Spilled water must not reach the wires under an ultraviolet lamp. The lamp's holder, 42 mm across, stands upright on a stainless lid 2 mm thick, over its wire hole. Your part surrounds the holder's foot and is joined watertight to the lid.

The holder has a groove 41 mm across at its bottom and 3.4 mm wide, centred 20 mm above the lid. It carries an O-ring of 41 × 2.5 mm, 46 mm across when free. The ring is already on when the holder is pushed down from above, and it must not be cut. It should end up squeezed by about a fifth.

The nearest neighbour, a round base plate, starts 44 mm from the holder's axis. No load but the ring's pressure. Expect UV-C and daily chlorine wiping. Fifty are needed a year, five for each robot.

The O-ring sets the bore. Squeezing 2.5 mm of cord to 2.0 mm over a 41 mm groove needs 41 + 2 × 2.0 = 45 mm. Polished stainless 304 tube, 48 × 1.5 mm, has that bore. It welds to the lid and stands the UV-C and the wiping.

The free ring is 46 mm across and would catch on a 45 mm edge. The mouth therefore opens to 46.3 mm, in a 20° lead-in 1.8 mm long. The ring enters loose and is squeezed gradually. The rim keeps 0.85 mm of metal.

The cup is 24 mm high. The ring seats 4 mm below the rim, and its upper edge is about 1 mm below the lead-in, on the straight bore. The piece is sawn, then faced and bored on the lathe. Tumbling rounds the edges that the rubber slides over.

CAD program (CadQuery, mm):

```python
"""Lamp cup. Its mouth is wider than the free O-ring, which the holder carries in."""

import math
import cadquery as cq

CUP_D, CUP_WALL, CUP_H = 48, 1.5, 24
CUP_LEAD, CUP_LEAD_ANGLE = 1.8, 20  # ISO 3601-2 lead-in for the O-ring
CUP_BORE = CUP_D - 2 * CUP_WALL
CUP_MOUTH = CUP_BORE + 2 * CUP_LEAD * math.tan(math.radians(CUP_LEAD_ANGLE))


def turned(profile):
    """Revolves a closed profile of (radius, z) about Z."""
    return cq.Workplane("XZ").polyline(profile).close().revolve(360, (0, 0), (0, 1))


cup = turned([(CUP_BORE / 2, 0), (CUP_D / 2, 0), (CUP_D / 2, CUP_H), (CUP_MOUTH / 2, CUP_H), (CUP_BORE / 2, CUP_H - CUP_LEAD)])

result = cup
```
